- Front half of a drone's tilting camera housing: holds the camera and carries the whole head on its pivots. 100,000 a year.
- Datum: tilt axis at the centre; x left, y rearward, z up.
- Camera: body 8 x 8 x 3.3, barrel 6.4 across and 3.0 long, looking along -y on the centre line; goes in from behind, glued.
- Bearings: 4.8 round slots in walls that start at x = ±10.
- Left: a crank between x = 12.1 and 14.2, with a 2.5 (y) x 3.1 (z) hole, to be turned with 20 N mm.
- Right: a spring of 5.1 inside diameter from x = -12; its 0.3 wire ends in a leg across the axis at x = -15.7, which must be held. The pod's wall is at about x = -17.
- Back half: meets this one at y = 0. Corners (x, z): ±4.8, -12.2; ±8.9, -8.6; ±9.5, 6; ±6.8, 9.2; radius 1.5. It clears the trunnions, and has 1.6 screw holes at (6.1, -4.3) and (-6.1, 3.3) for 1.4 x 6 screws.

The housing splits through the tilt axis, and the risk there is a pivot made of two halves that don't line up. So both trunnions belong wholly to this half: 4.6 across, round, and independent of the joint.

The left one ends at x = 11.9 and continues as a 2.4 x 3.0 key for the crank. The right one runs on to x = -16.7 as the spring's arbor, and a slot 1.0 wide and 1.4 deep in its end takes the spring's leg.

The shell is ABS, moulded, with 1.0 walls and a front 10.2 ahead of the axis. The camera's body sits in an 8.2 square pocket and its barrel in a 6.6 hole, so the lens stands 0.2 proud and the housing can't cut into the picture. Two screw bosses stand at opposite corners, 0.48 clear of the camera, and are tied to the side walls by ribs. Everything inside opens rearward, the way the core draws.

CAD program (build123d, mm):

```python
"""Head front."""

import math
from functools import cache
from build123d import *

THIN = 1.0                          # the housing's walls
DRAFT = 1
FINE_DRAFT = 0.6                    # ribs, bosses and slides
PLAY = 0.2
PILOT_D = 1.1
BOSS_D = 3.3
HEAD = [(4.8, -12.2, 1.5), (8.9, -8.6, 1.5), (9.5, 6, 1.5), (6.8, 9.2, 1.5)]     # half its outline, x and z
HEAD_FRONT = 10.2
HEAD_BEVEL = 1.1
HEAD_SCREWS = [(6.1, -4.3), (-6.1, 3.3)]
TRUNNION_D, TRUNNION_END, ARBOR_END = 4.6, 11.9, 16.7  # the right one runs on to the pod's wall, as the spring's arbor
TILT_SPRING = (0.3, 2.7, 6, 0.6, 120)
SPRING_SLOT = (1, 1.4)
CRANK_X = 12.1
CRANK_T = 2.1
CRANK_KEY = (2.4, 3)
CAMERA_SIZE = 8
BARREL_D = 6.4
BARREL_L = 3


def tan(degrees):
    return math.tan(math.radians(degrees))


def both(half):
    """A whole outline from its half at positive x, which runs from bottom to top."""
    return list(half) + [(-p[0], *p[1:]) for p in reversed(half) if p[0]]


def rect(x0, x1, y0, y1, r=0):
    return [(x0, y0, r), (x1, y0, r), (x1, y1, r), (x0, y1, r)]


def centred(w, h, r=0, at=(0, 0)):
    return rect(at[0] - w / 2, at[0] + w / 2, at[1] - h / 2, at[1] + h / 2, r)


def outline(points, z=0, inset=0):
    """A closed wire at height z through corners (x, y, radius), listed anticlockwise, drawn in by inset."""
    corners, arcs = [Vector(p[0], p[1], z) for p in points], []
    for k, corner in enumerate(corners):
        a, b = (corner - corners[k - 1]).normalized(), (corners[(k + 1) % len(corners)] - corner).normalized()
        inward = Vector(-a.Y - b.Y, a.X + b.X) / (1 + a.dot(b))
        corner, turn = corner + inward * inset, math.atan2(a.cross(b).Z, a.dot(b))
        if len(points[k]) > 2 and points[k][2]:
            way = math.copysign(1, turn)
            r = max(points[k][2] - way * inset, 0.3)
            run = r * math.tan(abs(turn) / 2)
            arcs.append((corner - a * run, corner + (inward - inward.normalized()) * (way * r), corner + b * run))
        else:
            arcs.append((corner,))
    edges = []
    for arc, following in zip(arcs, arcs[1:] + arcs[:1]):
        edges += [Edge.make_three_point_arc(*arc)] if len(arc) == 3 else []
        edges.append(Edge.make_line(arc[-1], following[0]))
    return Wire(edges)


def stepped(points, levels):
    """A body through one outline at several levels (z, inset)."""
    return Solid.make_loft([outline(points, z, inset) for z, inset in levels], ruled=True)


def drafted(points, z0, z1, angle=DRAFT, inset=0):
    """An outline drawn from z0 to z1, narrowing by its draft."""
    if not angle:
        return Solid.extrude(Face(outline(points, z0, inset)), (0, 0, z1 - z0))
    return stepped(points, [(z0, inset), (z1, inset + abs(z1 - z0) * tan(angle))])


def post(at, d, z0, z1, angle=FINE_DRAFT):
    """A boss, pin or cored hole, of diameter d at z1, that widens toward z0."""
    h = abs(z1 - z0)
    base = Plane((*at, z0), x_dir=(1, 0, 0), z_dir=(0, 0, z1 - z0))
    return Solid.make_cone(d / 2 + h * tan(angle), d / 2, h, base) if angle else Solid.make_cylinder(d / 2, h, base)


def pilot(at, z0, z1, angle=0):
    """The cored hole of a thread-forming screw, with its lead-in at z0; a drafted one has its size half way down."""
    way = math.copysign(1, z1 - z0)
    return [post(at, PILOT_D - abs(z1 - z0) * tan(angle), z0, z1, angle), post(at, PILOT_D - 0.1, z0 - way * 0.05, z0 + way * 0.3, 40)]


def across(points, x0, x1):
    """An outline in y and z, drawn along x."""
    return Plane.YZ * drafted(points, x0, x1, 0)


def along(points, y0, y1, angle=0, inset=0):
    """An outline in x and z, drawn along y."""
    return Plane.XZ * drafted(points, -y0, -y1, angle, inset)


def trunnions():
    """Both are the front half's: the left one drives, the right one carries the spring, whose leg lies in its slot."""
    left, right = [Plane.YZ * post((0, 0), TRUNNION_D, way * 8.4, way * end, 0) for way, end in ((1, TRUNNION_END), (-1, ARBOR_END))]
    (w, deep), top = SPRING_SLOT, TILT_SPRING[0] / 2
    return [left, right.cut(across(rect(-TRUNNION_D, TRUNNION_D, top - w, top), -ARBOR_END - 1, deep - ARBOR_END))]


@cache
def make_head_front():
    seat = -HEAD_FRONT + BARREL_L - 0.2
    with BuildPart() as half:
        add(Plane.XZ * stepped(both(HEAD), [(0, 0), (HEAD_FRONT - HEAD_BEVEL, 0.2), (HEAD_FRONT, 1.2)]))
        add(Plane.XZ * stepped(both(HEAD), [(-1, THIN), (HEAD_FRONT - HEAD_BEVEL - 0.5, THIN + 0.2), (HEAD_FRONT - THIN, THIN + 0.8)]), mode=Mode.SUBTRACT)
        add([*trunnions(), across(centred(*CRANK_KEY), TRUNNION_END - 0.5, CRANK_X + CRANK_T)])
        # The module's pocket, and two bosses joined to the side walls
        pocket = centred(CAMERA_SIZE + PLAY, CAMERA_SIZE + PLAY)
        add(along(pocket, -HEAD_FRONT + 0.5, seat + 1, inset=-0.9))
        for x, z in HEAD_SCREWS:
            add(Plane.XZ * post((x, z), BOSS_D - 0.2, HEAD_FRONT - 0.7, 0))
            add(along(rect(*sorted((x, math.copysign(8.5, x))), z - 1, z + 1), 0, -HEAD_FRONT + 1.3, -FINE_DRAFT))
            add([Plane.XZ * h for h in pilot((x, z), 0, 7)], mode=Mode.SUBTRACT)
        add(along(pocket, seat, seat + 2), mode=Mode.SUBTRACT)
        add(Plane.XZ * post((0, 0), BARREL_D + PLAY, HEAD_FRONT + 1, 0, 0), mode=Mode.SUBTRACT)
        add(Plane.XZ * post((0, 0), BARREL_D, HEAD_FRONT + 0.1, HEAD_FRONT - 0.4, 55), mode=Mode.SUBTRACT)
    return half.part


result = make_head_front()
```
